Something has to stop an air cylinder's piston quietly at each end of its stroke. This part sits in the end cap and takes the landing; two per cylinder, 40,000 a year.

Datum: the floor of the cap's recess, and the cylinder axis.
- Recess 27.6 mm across, with an undercut of 28.4 mm over the first 1 mm above the floor.
- Air enters through a 3 mm hole in the floor at radius 11.5 mm. Opposite it is a blind hole, 3 mm across and 2 mm deep.
- A 17 mm pocket in the middle must stay open for a nut.
- The piston's flat face, 26.8 mm across, comes to rest 3.5 mm above the floor. Metal meets metal 1 mm further on.
- Each landing brings 0.4 J, with 804 N of air still pushing.
- Air must get under a resting piston to start it.
- It has to stay in place without tools or glue, from -20 to 80 °C.

The ring has 1 mm in which to absorb 0.4 J and the push of the air. Injection moulded polyurethane of 95 Shore A is firm enough. With 17.6 mm inside and 26.8 mm outside, about 300 mm² carry the load. At an assumed modulus of 50 MPa the stiffness is 50 x 300 / 3.5 = 4,300 N/mm, so it sinks 0.66 mm at 2.8 kN. The modulus is to be tested hot and cold.

A rim 28.3 mm across and 0.8 mm thick snaps through the 27.6 mm recess into the undercut.

Air comes up through a notch 3 mm wide. Three gaps, 2.5 mm wide and 1.2 mm deep, spread it under the piston, and they are deeper than the ring sinks. A peg of 2.8 x 1.5 mm in the blind hole stops the ring from turning, which would cover the air hole.

The part in CadQuery (millimetres):

```python
"""Cushion ring. The rim snaps into the cap's undercut. The air comes up through the notch and spreads along three gaps."""

import cadquery as cq

LEAD = 0.3  # lead-in of fits
RECESS_D = 27.6
UNDERCUT_D, UNDERCUT_W = RECESS_D + 0.8, 1  # holds the cushion ring
AIR_D, AIR_R = 3, 11.5  # drilling from the port to the floor of the recess
PEG_HOLE_L = 2  # opposite the air drilling
CUSHION_ID, CUSHION_D, CUSHION_L = 17.6, RECESS_D - 0.8, 3.5
CUSHION_RIM_D, CUSHION_RIM_L = UNDERCUT_D - 0.1, UNDERCUT_W - 0.2
CUSHION_GAPS, CUSHION_GAP_W, CUSHION_GAP_L = 3, 2.5, 1.2  # let the air past a resting piston
PEG_D, PEG_L = AIR_D - 0.2, PEG_HOLE_L - 0.5  # keeps the notch over the air drilling


def half_section(*corners):
    """A sketch of (radius, z) corners, to revolve about Z."""
    return cq.Workplane("XZ").polyline(corners).close()


section = half_section((CUSHION_ID / 2, 0), (CUSHION_RIM_D / 2 - LEAD, 0), (CUSHION_RIM_D / 2, LEAD), (CUSHION_RIM_D / 2, CUSHION_RIM_L),
                       (CUSHION_D / 2, CUSHION_RIM_L), (CUSHION_D / 2, CUSHION_L), (CUSHION_ID / 2, CUSHION_L))
gaps = (
    cq.Workplane("XY", origin=(0, 0, CUSHION_L))
    .polarArray(CUSHION_D / 2, 0, 360, CUSHION_GAPS)
    .rect(CUSHION_D / 2, CUSHION_GAP_W)
    .extrude(-CUSHION_GAP_L)
)
notch = (
    cq.Workplane("XY")
    .center(CUSHION_RIM_D / 2, 0)
    .slot2D(CUSHION_RIM_D - 2 * AIR_R + AIR_D, AIR_D)
    .extrude(CUSHION_L)
)
peg = (
    cq.Workplane("XY")
    .center(-AIR_R, 0)
    .circle(PEG_D / 2)
    .extrude(-PEG_L)
    .edges("<Z")
    .chamfer(LEAD)
)
cushion = (
    section.revolve(360, (0, 0, 0), (0, 1, 0))
    .cut(gaps)
    .cut(notch)
    .union(peg)
)

result = cushion
```
